The hand of a small robot is split along the plane in which its finger links move, and this half holds the drive. From the centre of the tool flange (across, up), steel pins of 3 mm, reaching 10 mm into this half, carry the links at ±30, 81 and ±17, 100 mm, with up to 500 N for a moment on a pin, shared with the other half; a fifth pin, for a free gear at -14, 53.3 mm, ends 4.2 mm past the split. The links are 4.76 mm thick; the servo, 46.5 x 28.5 x 34 mm, starts 4.4 mm from the split with its output at 14, 53.3 mm and projects into a camera cover screwed on in front. Two screws at ±18, 79 mm hold that cover from inside; its tongue, 24 mm wide and 5 mm thick, reaches under the palm's roof to 9 mm from the split and takes two screws from above. The leads to servo and camera pass through the front wall at 0, 80 mm. Below, the hand plugs into a 62 mm bore, 5 to 22 mm above the flange, with radial screws at 15 mm. Indoor use, 60 a year.

Pockets, bosses, half a spigot and a servo seat all meet in one piece here. Sintered PA12 makes them together without a mould, and only the pivots are reamed afterwards, in a jig.

The outer walls are 2.5 mm. Bosses of 8 mm diameter hold the link pins for 7.3 mm of their length. Half of 500 N over 3 × 7.3 mm is 11 MPa, which PA12 bears for a moment. Standing free on the front wall, 13.8 mm long, the bosses themselves wouldn't bear it: 250 N acts 10.2 mm from the root. That is 2.55 N m on a section modulus of 50 mm³, or 51 MPa, where sintered PA12 breaks at about 45, and the 2.5 mm wall under the boss is weaker still. So each boss is tied to the walls around it over its whole length. Those at ±30, 81 mm have ribs 3 mm thick, up to the wall above and out to the wall beside; with about 190 mm³ their roots bear about 13 MPa. Those at ±17, 100 mm come within 0.7 mm of the sloping wall, where a slit between two ribs would hold its powder, so that corner is solid; together with the wall behind it, it has about 130 mm³ and bears about 20 MPa. The bosses in the other half are 24.8 mm long, and if they stood free they would give way and leave this half nearly the whole load. The same ribs and solid corners are asked of that half's designer. The link slot leaves 0.3 mm beside the links.

The servo lies in a socket with 0.25 mm of play and is screwed to a 3 mm shelf above it. It passes through the front wall, so the palm itself can stay shallow.

Two tongues reach 26 mm past the split into the other half and take a screw from each side. With two long screws from the front they hold the halves together. All four screws have 0.5 mm of play in their holes, so it is the link pins, in their reamed holes, that keep the halves in line. Past the split each tongue lies 0.2 mm clear of the other half's side wall. In its own half so narrow a gap would sinter shut in places, and the tongue would hang on the front wall alone, so there it is joined to the side wall as far as the split. The lower end is half of a 61.6 mm spigot, with pilot holes for the radial screws.

The part in FreeCAD (millimetres):

```python
"""Palm front."""

import math
import FreeCAD as App
import Part
from FreeCAD import Vector

SIDES = (-1, 1)
CLEAR = {2: 2.4, 2.5: 2.9, 3: 3.4, 4: 4.5, 5: 5.5, 6: 6.6, 8: 9}  # clearance holes


def polar(radius, angle):
    return radius * math.cos(math.radians(angle)), radius * math.sin(math.radians(angle))


def inset(points, depth):
    """An anticlockwise outline moved inward by depth."""
    moved = []
    for a, b, c in zip([points[-1], *points], points, [*points[1:], points[0]]):
        u, v = (Vector(q[0] - p[0], q[1] - p[1], 0).normalize() for p, q in ((a, b), (b, c)))
        shift = Vector(-u.y - v.y, u.x + v.x, 0) * (depth / (1 + u.dot(v)))
        moved.append((b[0] + shift.x, b[1] + shift.y))
    return moved


def slab(x, y, z):
    """The room between limits."""
    (x0, x1), (y0, y1), (z0, z1) = sorted(x), sorted(y), sorted(z)
    return Part.makeBox(x1 - x0, y1 - y0, z1 - z0, Vector(x0, y0, z0))


def facing(point, way):
    """The place of a screw whose head bears at point and looks along way."""
    return Vector(*point), Vector(*way)


def bores(places, diameter, depth=12, above=3):
    """Drilled holes under places."""
    return [Part.makeCylinder(diameter / 2, depth + above, point - way * depth, way) for point, way in places]


def up(x, y, z):
    return facing((x, y, z), (0, 0, 1))


def rod(diameter, z0, z1):
    return Part.makeCylinder(diameter / 2, z1 - z0, Vector(0, 0, z0))


def along_x(points, x0, x1):
    wire = Part.makePolygon([Vector(x0, y, z) for y, z in [*points, points[0]]])
    return Part.Face(wire).extrude(Vector(x1 - x0, 0, 0))


PILOT = {2.2: 1.7, 2.9: 2.3}  # for tapping screws
DOWEL_PLAY = 0.03
COUPLING_D = 71
COUPLING_TOP = 22
COUPLING_BORE = 62
PALM = ((40, 24), (49, 33), (49, 93), (44, 98), (27, 98), (19, 110))  # half outline, as (y, z)
PALM_X, PALM_WALL, SPIGOT_Z, COLLAR_Z = (-30, 19), 2.5, 10, 26
LINK_T = 4.76
PIN_RIB = 3  # thickness of the ribs between the link pins' bosses and the walls
CRANK_PIN, ROCKER_PIN, PIN_D = (30, 81), (17, 100), 3
PIVOT_D, LINK_GAP = PIN_D + DOWEL_PLAY, LINK_T / 2 + 0.3
MODULE = 2
CRANK_TEETH = 18
IDLER_TEETH = 14
IDLER_Y = MODULE * IDLER_TEETH / 2
IDLER_PIN = (IDLER_Y, CRANK_PIN[1] - math.sqrt((MODULE * (CRANK_TEETH + IDLER_TEETH) / 2) ** 2 - (CRANK_PIN[0] - IDLER_Y) ** 2))
SERVO, SERVO_NOSE, HORN_D, HORN_T, SERVO_SHELF = (46.5, 28.5, 34), 11.25, 20.5, 2, 3
SERVO_X, SERVO_Y = LINK_T / 2 + HORN_T, IDLER_Y + SERVO_NOSE - SERVO[0] / 2
SERVO_TOP = IDLER_PIN[1] + SERVO[1] / 2
SERVO_SCREWS = [up(SERVO_X + 23, SERVO_Y + side * 12, SERVO_TOP + SERVO_SHELF) for side in SIDES]
PALM_SCREWS = [facing((PALM_X[1] - 1, side * 41, 59), (1, 0, 0)) for side in SIDES]
TONGUE_SCREWS = [facing((-22, side * PALM[1][0], 38), (0, side, 0)) for side in SIDES]
COLLAR_SCREWS = [facing((*polar(COUPLING_D / 2, a), 15), (*polar(1, a), 0)) for a in range(0, 360, 60)]
HOOD_SCREWS = [facing((PALM_X[1] - PALM_WALL, side * 18, 79), (-1, 0, 0)) for side in SIDES]
ROOF_SCREWS, HOOD_TONGUE = [up(13, side * 8, PALM[-1][1]) for side in SIDES], (9, 12, 5)  # its tip, half width and thickness
PALM_PINS = [facing((-10, side * y, z), (1, 0, 0)) for y, z in (CRANK_PIN, ROCKER_PIN) for side in SIDES] + [facing((SERVO_X - 20.2, -IDLER_Y, IDLER_PIN[1]), (1, 0, 0))]


def servo_case(depth, x0, x1):
    """The servo's body; with a negative depth, the room that it needs."""
    case = slab(
        (x0, x1),
        (SERVO_Y - SERVO[0] / 2 + depth, SERVO_Y + SERVO[0] / 2 - depth),
        (SERVO_TOP - SERVO[1] + depth, SERVO_TOP - depth),
    )
    return case.makeFillet(2 - depth, [e for e in case.Edges if e.BoundBox.XLength > 1])


def palm_outline():
    return [*PALM, *[(-y, z) for y, z in reversed(PALM)]]


def hood_tongue(play):
    """It reaches under the palm's roof; with play, the room for it."""
    (tip, half, thickness), top = HOOD_TONGUE, PALM[-1][1] - PALM_WALL
    return slab((tip - play, PALM_X[1] + 4), (-half - play, half + play), (top - thickness - play, top))


def palm():
    """Both halves as one."""
    points = palm_outline()
    x0, x1 = PALM_X[0] + PALM_WALL, PALM_X[1] - PALM_WALL
    body = along_x(points, *PALM_X)
    body = body.makeChamfer(2, [e for e in body.Edges if e.BoundBox.XLength < 1])
    body = body.fuse([rod(COUPLING_BORE - 0.4, SPIGOT_Z, COUPLING_TOP), rod(COUPLING_D - 2, COUPLING_TOP, COLLAR_Z)])
    body = body.cut([along_x(inset(points, PALM_WALL), x0, x1), rod(COUPLING_BORE - 16, SPIGOT_Z, COLLAR_Z - 3), slab((-12, 12), (-12, 12), (20, 30))])
    bosses = [Part.makeCylinder(4, x1 - x0, Vector(x0, point.y, point.z), way) for point, way in PALM_PINS + PALM_SCREWS]
    # Ribs go up and out from the cranks' bosses; the corner outside each rocker's boss is solid
    (crank_y, crank_z), (rocker_y, rocker_z), half = CRANK_PIN, ROCKER_PIN, PIN_RIB / 2
    ribs = [(crank_y - half, crank_y + half, crank_z, 120), (crank_y, 60, crank_z - half, crank_z + half), (rocker_y - 3, 60, rocker_z - half, 120)]
    room = along_x(inset(points, PALM_WALL / 2), x0, x1)
    body = body.fuse(bosses + [slab((x0, x1), (side * y0, side * y1), (z0, z1)).common(room) for side in SIDES for y0, y1, z0, z1 in ribs])
    body = body.cut([slab((-LINK_GAP, LINK_GAP), (side * 4, side * 60), (66, 120)) for side in SIDES] + [slab((-LINK_GAP, LINK_GAP), (-31, 31), (35, 71))])
    body = body.fuse(servo_case(-2.5, LINK_GAP, x1))  # the servo's socket
    body = body.cut(bores(PALM_PINS, PIVOT_D, 0.2, 20.2) + bores(COLLAR_SCREWS, PILOT[2.9], 14))
    return body.removeSplitter()


inner = PALM[1][0] - PALM_WALL - 0.2
front = palm().common(slab((0, 60), (-60, 60), (0, 120)))
tongues = [slab((-26, PALM_X[1] - 1), (side * inner, side * (inner - 6)), (34.5, 42)) for side in SIDES]
tongues += [slab((0, PALM_X[1] - 1), (side * (inner - 1), side * (inner + 1)), (34.5, 42)) for side in SIDES]  # joins the tongues to the side walls, up to the split
front = front.fuse(tongues)
front = front.cut([servo_case(-0.25, SERVO_X, SERVO_X + SERVO[2] + 0.25), *bores([facing((SERVO_X, *IDLER_PIN), (1, 0, 0))], HORN_D + 1, HORN_T)])
front = front.fuse(slab((PALM_X[1] - PALM_WALL, SERVO_X + 27), (SERVO_Y - 16, SERVO_Y + 16), (SERVO_TOP, SERVO_TOP + SERVO_SHELF)))
front = front.cut(bores(SERVO_SCREWS, CLEAR[2.5], SERVO_SHELF))
front = front.cut(bores(PALM_SCREWS, CLEAR[3], 20, 0) + bores(PALM_SCREWS, 6, 0, 2) + bores(TONGUE_SCREWS, PILOT[2.9], 10))
front = front.cut(bores(HOOD_SCREWS, CLEAR[3], 4) + bores([facing((PALM_X[1], 0, 80), (1, 0, 0))], 12, 4))
front = front.cut([hood_tongue(0.3), *bores(ROOF_SCREWS, CLEAR[2], PALM_WALL)])

result = front.removeSplitter()
Part.show(result)
```
